Design the rear cover that keeps dust and coolant off a motor's encoder. Lengths run rearward from its joint with the housing.

- The housing has a spigot of 51.94 mm, 11 long, with a 1.5 mm O-ring in a groove of 49.6 mm diameter at 5.5 to 7.5.
- M3 threads in the spigot's end face lie at radius 22, at 55, 125, 235 and 305 degrees. Screw heads are 5.5 mm wide and 3 high, on sealing washers 7.5 wide and 1 thick.
- Four other screw heads of that size stand on the joint face at radius 29, at 30, 150, 210 and 330 degrees, and must be covered.
- The encoder is 40 mm across and reaches back to 31.8 with its plug. Its wires loop back to 42.5.
- A cable hood, 26.2 mm wide, sits on top, with M2 screws 10.8 mm either side of the centre at 42.6. Fourteen 0.8 mm wires pass beneath it. They come with their plug on, 18.75 x 5.7 x 3.8 mm, which must pass too.
- Room: 33 mm from the axis to each side, 60 long. 10,000 a year.

A deep cup with ears and a flat top suits die casting at 10,000 a year. A380 also stands knocks and takes the hood's threads directly.

The seat is bored to 52 mm. The O-ring then has 1.2 mm for its 1.5 mm cord, a squeeze of 20%. The mouth is opened to 53 mm and tapers in ahead of the seat, so the ring isn't cut as the cover goes on.

The cover is 46 mm long with a 2.5 mm end wall, which leaves 43.5 mm inside for the wire loop. Four bosses carry the screws, whose heads and washers sink into pockets 4.3 mm deep. Ears 4.5 mm thick, 59.2 by 38.4 mm overall, hide the other four heads in pockets of their own.

On top, a cast pad is milled flat 29.2 mm from the axis for the hood. A 12 x 6 mm slot lets the wires through, and their plug end first. The hood's threaded holes are blind, so they open no path for water.

CAD program (build123d, mm):

```python
"""Encoder cover."""

import math
from functools import cache
from build123d import *

LOBE_R = 2.5
COVER_Z = 78
END_Z = 124
STOCK = 0.4  # on the castings' machined faces
DRILL_POINT = 0.3  # times the diameter
TIE_R = 29
TIE_ANGLES = (30, 150, 210, 330)
M3_CLEAR = 3.4
PITCH = {2: 0.4, 2.5: 0.45, 3: 0.5}
SPIGOT_D = 52
COVER_SCREW_R = 22
COVER_SCREW_ANGLES = (55, 125, 235, 305)
COVER_L = END_Z - COVER_Z
COVER_D, COVER_DRAFT, COVER_EDGE = 59, 0.7, 1.2
EAR_W, EAR_H, EAR_T = 59.2, 38.4, 4.5
COVER_PAD_W, COVER_PAD_Y, HOOD_SEAT_Y, HOOD_SEAT_Z = 28, 30.2, 29.2, 107.5
COVER_ROOM_D, COVER_ROOM_DRAFT, COVER_END_T = 51.4, 1.3, 2.5
COVER_MOUTH_D, COVER_MOUTH_L, COVER_MOUTH_LEAD, COVER_SEAT_L = 53, 3.6, 1.4, 11.5
HEAD_POCKET_D, HEAD_POCKET_L = 6, 3.3
COVER_POCKET_D, COVER_POCKET_L, COVER_BOSS_D, COVER_BOSS_L = 9, 4.3, 11.8, 8
COVER_WAY, COVER_WAY_AT, COVER_WAY_DEPTH = (12, 6), (1, 118), 7
HOOD_THREAD, HOOD_DRILL = 3.1, 3.7  # depths
ENCODER_HOOD_Z = 120.6
ENCODER_SCREW_Y = 10.8
UP = (Align.CENTER, Align.CENTER, Align.MIN)
DOWN = (Align.CENTER, Align.CENTER, Align.MAX)


def tan(angle):
    return math.tan(math.radians(angle))


def polar(r, angle):
    return r * math.cos(math.radians(angle)), r * math.sin(math.radians(angle))


def circle_of(r, angles, z=0, flip=False):
    return [Location((*polar(r, a), z), (180 * flip, 0, 0)) for a in angles]


def turned(*profile):
    """The solid of revolution about z of a (radius, z) profile."""
    with BuildPart() as solid:
        with BuildSketch(Plane.XZ):
            Polygon(*profile, align=None)
        revolve(axis=Axis.Z)
    return solid.part


def drafted(outline, start, end, angle, edge=0.0):
    """An outline extruded from z = start to end, narrowing by its draft; edge rounds the far rim."""
    prisms = []
    for face in outline.faces():
        with BuildPart() as prism:
            extrude(Pos(0, 0, start) * face, amount=abs(end - start), dir=(0, 0, end - start))
            draft(prism.faces().filter_by(Plane.XY, reverse=True), Plane((0, 0, start), z_dir=(0, 0, end - start)), angle)
            if edge:
                fillet(prism.edges().group_by(Axis.Z)[-(end > start)], edge)
        prisms.append(prism.part.solid())
    return Part(prisms)


def disc(d):
    with BuildSketch() as outline:
        Circle(d / 2)
    return outline.sketch


def tapped(d, thread, depth):
    """A blind tapped hole down from z = 0."""
    core = d - PITCH[d]
    return turned((0, 0), (d / 2, 0), (d / 2, -thread), (core / 2, -thread), (core / 2, -depth), (0, -depth - DRILL_POINT * core))


def corners_at(sketch, x, y):
    """The vertices at (+-x, +-y); None stands for any."""
    return [v for v in sketch.vertices() if all(want is None or abs(abs(have) - want) < 0.01 for have, want in ((v.X, x), (v.Y, y)))]


@cache
def cover_casting():
    floor = COVER_L - COVER_END_T
    with BuildPart() as casting:
        with BuildSketch(mode=Mode.PRIVATE) as body:
            Circle(COVER_D / 2)
            Rectangle(COVER_PAD_W, COVER_PAD_Y, align=(Align.CENTER, Align.MIN))
            fillet(corners_at(body, COVER_PAD_W / 2, COVER_PAD_Y), 2)
            fillet(corners_at(body, COVER_PAD_W / 2, math.sqrt(COVER_D**2 - COVER_PAD_W**2) / 2), 1.5)
        add(drafted(body.sketch, -STOCK, COVER_L, COVER_DRAFT, edge=COVER_EDGE))
        with BuildSketch(mode=Mode.PRIVATE) as ears:  # they hide the tie screws' heads
            RectangleRounded(EAR_W, EAR_H, LOBE_R)
        add(drafted(ears.sketch, -STOCK, EAR_T, COVER_DRAFT, edge=1))
        wall = COVER_ROOM_D / 2 - floor * tan(COVER_ROOM_DRAFT)
        with BuildSketch(Plane.XZ) as room:
            Polygon((0, -STOCK), (COVER_ROOM_D / 2, -STOCK), (wall, floor), (0, floor), align=None)
            fillet([v for v in room.vertices() if abs(v.X - wall) < 0.01], 1.5)
        revolve(axis=Axis.Z, mode=Mode.SUBTRACT)
        with Locations(*circle_of(COVER_SCREW_R, COVER_SCREW_ANGLES, COVER_L - COVER_BOSS_L)):
            Cone(COVER_BOSS_D / 2 - 0.3, COVER_BOSS_D / 2, COVER_BOSS_L - COVER_END_T + 0.5, align=UP)
        with Locations(*circle_of(COVER_SCREW_R, COVER_SCREW_ANGLES, COVER_L)):
            add(drafted(disc(COVER_POCKET_D), 0, -COVER_POCKET_L, 5, edge=0.5), mode=Mode.SUBTRACT)
    return casting.part


COVER_TOP_HOLES = [(side * ENCODER_SCREW_Y, ENCODER_HOOD_Z - COVER_Z) for side in (-1, 1)]

with BuildPart() as cover:
    add(cover_casting())
    split(bisect_by=Plane.XY, keep=Keep.TOP)
    add(turned((0, 0), (COVER_MOUTH_D / 2, 0), (COVER_MOUTH_D / 2, COVER_MOUTH_L), (SPIGOT_D / 2, COVER_MOUTH_L + COVER_MOUTH_LEAD), (SPIGOT_D / 2, COVER_SEAT_L),
               (SPIGOT_D / 2 - 1, COVER_SEAT_L + 1), (0, COVER_SEAT_L + 1)), mode=Mode.SUBTRACT)
    with Locations(*circle_of(TIE_R, TIE_ANGLES)):
        Cylinder(HEAD_POCKET_D / 2, HEAD_POCKET_L, align=UP, mode=Mode.SUBTRACT)
    with Locations(*circle_of(COVER_SCREW_R, COVER_SCREW_ANGLES, COVER_L)):
        Cylinder(M3_CLEAR / 2, COVER_BOSS_L, align=DOWN, mode=Mode.SUBTRACT)
    with Locations((0, HOOD_SEAT_Y, HOOD_SEAT_Z - COVER_Z)):
        Box(COVER_D, 2, COVER_L, align=(Align.CENTER, Align.MIN, Align.MIN), mode=Mode.SUBTRACT)
    with BuildSketch(Plane.XZ.offset(-HOOD_SEAT_Y)):
        with Locations((COVER_WAY_AT[0], COVER_WAY_AT[1] - COVER_Z)):
            SlotOverall(*COVER_WAY)
    extrude(amount=COVER_WAY_DEPTH, mode=Mode.SUBTRACT)
    with Locations(*[Location((x, HOOD_SEAT_Y, z), (-90, 0, 0)) for x, z in COVER_TOP_HOLES]):
        add(tapped(2, HOOD_THREAD, HOOD_DRILL), mode=Mode.SUBTRACT)

result = cover.part
```
